Two battery packs hang under the centre plate of a spraying drone and are changed in the field by hand. The datum is the plate's underside on the craft's axis; x is to the left, y to the rear, depths go down.

- Packs: 183 (x) x 63 (y) x 76 mm, 1.98 kg each, one behind the other, with leads rising 9 mm above them. In a hard landing they press down with twice their weight.
- Linings: rubber 2 mm thick under and in front of them, slide tape 0.5 mm thick at the sides.
- Mounting: four M4 nuts in the plate at x ±105, y -27 and 42.
- Packs leave to the rear, beneath a rail whose underside is 28 mm deep.
- Two 20 mm straps pass round packs and tray at x ±73.
- M3 studs for hose fittings: in the floor at x 42, y 5; in the sides, 66 mm deep, at y 12 on the right and -12 on the left.
- Nothing deeper than 130 mm.
- 20 a year.

Everything follows from sliding the packs out rearward. The floor lies 121 mm deep. With the mat, a pack and its leads on it, 34 mm remain above, so the leads pass 6 mm under the rail. Inside, the tray is 188 mm wide, which leaves 2 mm a side between the tapes.

The rear is open. The side walls end 34 mm short of the rear pack's back and finish in lips flared by 30 degrees that guide a pack in. The lips reach 13 mm further, which leaves 21 mm of the pack for fingers to grip. A notch of 100 x 20 mm in the front wall lets a hand push the front pack. Slots in the front wall and floor keep the straps in place.

It is one blank of 1.5 mm 5052-H32, laser-cut and folded, with open corners at the front. In a hard landing both packs press down with 78 N. The floor hangs from the side walls alone, which hold only 90 mm of its length. As a simple beam of that width it sees 78 x 188 / 8 / (90 x 1.5² / 6) = 54 MPa. The packs' middle lies 16 mm behind that of the walls, which about doubles the stress toward the rear, to some 112 MPa. That is still below the sheet's yield of about 160 MPa, without counting the front wall's stiffness.

CAD program (build123d, mm):

```python
"""Battery tray. z = 0 is the top of its floor; it is open to the rear. Slots in floor and front wall keep the straps in place."""

from math import radians, tan
from build123d import *

CLEAR = {3: 3.4, 4: 4.5, 5: 5.5}  # clearance holes, by screw size
ARM_Z = 487
STRIP = 1.5
PLATE = 2
BEND_R = 2
FORK_Y = 12
FORK_Z = 397
FORK_BOLT = 22
OUTLET_X = 42
TEE_Y = -5
TEE_BOLT = 10
PAD_T = 2
PACK = (183, 63, 76)
TRAY_HALF, TRAY_FRONT, TRAY_Z, TRAY_FLANGE, TRAY_WALL_H, TRAY_RELIEF = 94, -42, 364, 20, 88, 4
MAT_CORNER = 5
TRAY_REAR = TRAY_FRONT + PAD_T + 2 * PACK[1]
TRAY_SIDE, TRAY_TONGUE, TRAY_NOTCH = TRAY_REAR - 34, 9, (100, 20)  # the sides stop short and the front is notched for the fingers
FLARE_L, FLARE_ANGLE, FLARE_Z = 10, 30, (14, 76)
TRAY_BOLTS = [(x, y) for x in (-105, 105) for y in (-27, 42)]
BELT_X = 73
BELT_SLOT = (22, 3)


def folded_section(plane, points, t, radii=None):
    """Sheet of thickness t along a centre line, with these inside radii at its corners."""
    with BuildSketch(plane) as sketch:
        with BuildLine():
            FilletPolyline(*points, radius=[r + t / 2 for r in radii or [BEND_R] * (len(points) - 2)])
        trace(line_width=t)
    return sketch.sketch


x, top, front = TRAY_HALF + STRIP / 2, ARM_Z - PLATE - TRAY_Z - STRIP / 2, TRAY_FRONT - STRIP / 2
points = [(-TRAY_HALF - TRAY_FLANGE, top), (-x, top), (-x, -STRIP / 2), (x, -STRIP / 2), (x, top), (TRAY_HALF + TRAY_FLANGE, top)]
way, knee = Vector(0, 1).rotate(Axis.Z, -FLARE_ANGLE), Vector(TRAY_HALF, TRAY_SIDE + TRAY_RELIEF)
tip, crook = knee + way * FLARE_L, knee + Vector(STRIP, -STRIP * tan(radians(FLARE_ANGLE / 2)))
with BuildPart() as tray:
    extrude(folded_section(Plane.XZ.offset(-TRAY_SIDE), points, STRIP), TRAY_SIDE - TRAY_FRONT - TRAY_RELIEF, dir=(0, -1, 0))
    extrude(folded_section(Plane.YZ, [(TRAY_REAR + TRAY_TONGUE, -STRIP / 2), (front, -STRIP / 2), (front, TRAY_WALL_H)], STRIP), TRAY_HALF - TRAY_RELIEF, both=True)
    fillet(tray.edges().filter_by(Axis.Z).group_by(Axis.Y)[-1], MAT_CORNER)
    with BuildSketch(Plane.XY.offset(FLARE_Z[0])) as flare:
        Polygon((TRAY_HALF + STRIP, TRAY_SIDE), crook, tip + way.rotate(Axis.Z, -90) * STRIP, tip, knee, (TRAY_HALF, TRAY_SIDE), align=None)
        for corner, radius in ((knee, BEND_R + STRIP), (crook, BEND_R)):
            fillet(flare.vertices().sort_by_distance(corner)[0], radius)
        mirror(about=Plane.YZ)
    extrude(amount=FLARE_Z[1] - FLARE_Z[0], dir=(0, 0, 1))
    with BuildSketch(Plane.XZ.offset(-TRAY_FRONT)):
        with Locations((0, TRAY_WALL_H)):
            RectangleRounded(TRAY_NOTCH[0], 2 * TRAY_NOTCH[1], MAT_CORNER)
        with Locations((0, PAD_T + PACK[2] + BELT_SLOT[1] / 2)), GridLocations(2 * BELT_X, 0, 2, 1):
            RectangleRounded(*BELT_SLOT, 1)
    extrude(amount=STRIP, mode=Mode.SUBTRACT)
    with BuildSketch():
        with Locations((0, TRAY_REAR + BELT_SLOT[1] / 2)), GridLocations(2 * BELT_X, 0, 2, 1):
            RectangleRounded(*BELT_SLOT, 1)
        with Locations((OUTLET_X, TEE_Y + TEE_BOLT)):
            Circle(3 / 2)  # clinch stud
    extrude(amount=-STRIP, mode=Mode.SUBTRACT)
    with Locations(*TRAY_BOLTS):
        Hole(CLEAR[4] / 2)
    with Locations(Plane.YZ), Locations((FORK_Y, FORK_Z + FORK_BOLT - TRAY_Z, -x), (-FORK_Y, FORK_Z + FORK_BOLT - TRAY_Z, x)):
        Cylinder(3 / 2, 2 * STRIP, mode=Mode.SUBTRACT)  # clinch studs

result = tray.part
```
